The rotor of a bench centrifuge hangs under its motor. We need the hub that joins the two, 200 a year. It must centre the rotor closely, since every kilogram that sits 0.015 mm off the axis counts as 0.15 g of imbalance at 100 mm radius.

Heights are measured down from the motor shaft's shoulder.

- Shaft: 13.99 mm diameter below a 17 mm shoulder, ending at 24 mm, with an M5 thread in its end. A 5 x 5 mm key, 18 mm long, starts at 2 mm.
- Rotor: a recess of 30 mm diameter, 4 mm deep, with its floor at 28.8 mm. Two 3.2 mm holes, 22 mm apart, are meant for 3 mm dowels. An M5 screw from below pulls the rotor up towards the shaft.

The motor gives 1.27 N m and turns at 3,000 rpm. Spills and ethanol vapour reach this place.

Centring, torque and clamping each get their own feature on one turned cylinder of 303 stainless, which machines easily and resists the damp chamber.

**Centring.** The outside is 29.97 mm over the whole length, and its lower 4 mm sits in the rotor's 30 mm recess. With 0.03 mm of play, the rotor can lie at most 0.015 mm off the hub's axis. The 14 mm bore has 0.01 mm of play on the shaft, which adds 0.005 mm. That makes 0.02 mm off the motor's axis at most, or 0.2 g at 100 mm radius for every kilogram.

**Torque.** The 14 mm bore has a 5 mm keyway. The key's force is 1.27 / 0.007 = 181 N, on about 2 x 18 mm of its side: 5 MPa. Two 3 mm dowels, pressed into holes 7 mm deep, pass 1.27 / 0.022 = 58 N each to the rotor. They are loose in its 3.2 mm holes, so they don't fight the centring. They stand a quarter turn from the keyway, with 2.5 mm of metal on either side.

**Clamping.** The hub is 28.8 mm long and ends 4.8 mm below the shaft. The screw therefore squeezes the hub between rotor and shoulder, and the rotor never bottoms on the shaft's end.

CAD program (build123d, mm):

```python
"""Hub, upright as fitted: the motor shaft's shoulder is at z = 158, and the brief's heights run down from there."""

from build123d import *

UP = (0, 0, 1)
RIGHT = (1, 0, 0)
BACK = (0, 1, 0)
CUT, SIDES = Mode.SUBTRACT, (1, -1)
NEST_Z = 88.2
DROP = 30
PIVOT_Z = NEST_Z + DROP
ROTOR_H = 30
HUB_D = 30
HUB_PLAY = 0.03
HUB_SEAT = 4
DOWEL_R = 11
ROTOR_TOP = PIVOT_Z + ROTOR_H / 2
SHAFT = 14
SHOULDER = 158
KEY = 5


def outline(points):
    """A face through (u, v) or (u, v, corner radius)."""
    face = Face(Wire.make_polygon([p[:2] for p in points]))
    for p in points:
        if len(p) > 2:
            face = face.fillet_2d(p[2], [min(face.vertices(), key=lambda v: (Vector(v) - Vector(p[:2])).length)])
    return face


def prism(points, span, along="z", mode=Mode.ADD):
    """An outline in (x, y), (y, z) or (x, z), extruded over a span of the third axis."""
    plane, way = {"z": (Plane.XY, UP), "x": (Plane.YZ, RIGHT), "y": (Plane.XZ, BACK)}[along]
    face = outline(points) if isinstance(points, list) else points
    extrude(Pos(Vector(way) * min(span)) * (plane * face), abs(span[1] - span[0]), dir=way, mode=mode)


def box(u, v, span, r=0, along="z", mode=Mode.ADD):
    prism([(a, b, r) if r else (a, b) for a, b in ((u[0], v[0]), (u[1], v[0]), (u[1], v[1]), (u[0], v[1]))], span, along, mode)


def about(middle, size):
    return middle - size / 2, middle + size / 2


def rods(points, way, d, length, mode=Mode.ADD):
    with Locations(*[Plane(p, z_dir=way) for p in points]):
        Cylinder(d / 2, length, align=(Align.CENTER, Align.CENTER, Align.MIN), mode=mode)


def holes(points, way, d, depth):
    rods(points, way, d, depth, CUT)


DOWELS, KEYWAY = [(0, s * DOWEL_R, ROTOR_TOP - HUB_SEAT) for s in SIDES], SHAFT / 2 + 2.3

low = ROTOR_TOP - HUB_SEAT
with BuildPart() as p:
    rods([(0, 0, low)], UP, HUB_D - HUB_PLAY, SHOULDER - low)
    holes([(0, 0, low)], UP, SHAFT, SHOULDER - low)
    box((0, KEYWAY), about(0, KEY), (low, SHOULDER), mode=CUT)  # DIN 6885 keyway
    holes(DOWELS, UP, 3, 7)

result = p.part
```
